Under the heel of each gripper finger, a roller takes the upward push of a flat hardened steel plate, 118 N at most, and rolls about 2 mm along it each stroke, up to 180 times a minute. It turns on a fixed 3 mm bearing needle. From that needle's axis, the heel's pocket has its roof 3.9 mm above and its inner wall 4 mm inboard, and is 8.2 mm wide. The cheeks on both sides reach 2.7 mm below the axis and must not touch the plate, which is 11 mm wide. Grease is applied once, at assembly, and dust can get in. The yearly need is 6,000.

The radius has to lie between 2.7 mm, where the cheeks would touch, and 3.9 mm, where the roof is. At 3.5 mm the roller stands 0.8 mm below the cheeks and keeps 0.4 mm under the roof.

A length of 7.6 mm leaves 0.6 mm of total side play in the pocket. With 0.2 mm chamfers outside, 7.2 mm of it bears on the plate, and the contact stress is about 410 MPa. Bearing steel 100Cr6, turned, hardened and ground, takes that with ease and wears slowly in dust.

The bore is 3.03 mm, a close running fit on the needle. Its mouths are chamfered by 0.3 mm so that the needle finds its way through while the roller sits loose in the pocket.

The part in CadQuery (millimetres):

```python
"""Side roller."""

import cadquery as cq

EDGE = 0.3  # chamfer on turned pieces
FINE_EDGE = 0.2
SIDE_ROLLER_D, SIDE_ROLLER_L = 7, 7.6
SIDE_ROLLER_BORE = 3.03
d = SIDE_ROLLER_D
bore = SIDE_ROLLER_BORE
length = SIDE_ROLLER_L

sleeve = (
    cq.Workplane("XY")
    .circle(d / 2)
    .extrude(length / 2, both=True)
    .edges("%CIRCLE and (>Z or <Z)")
    .chamfer(FINE_EDGE)
    .faces(">Z")
    .workplane(origin=(0, 0, 0))
    .hole(bore)
    .edges(cq.selectors.RadiusNthSelector(0))
    .chamfer(EDGE)
)

result = sleeve
```
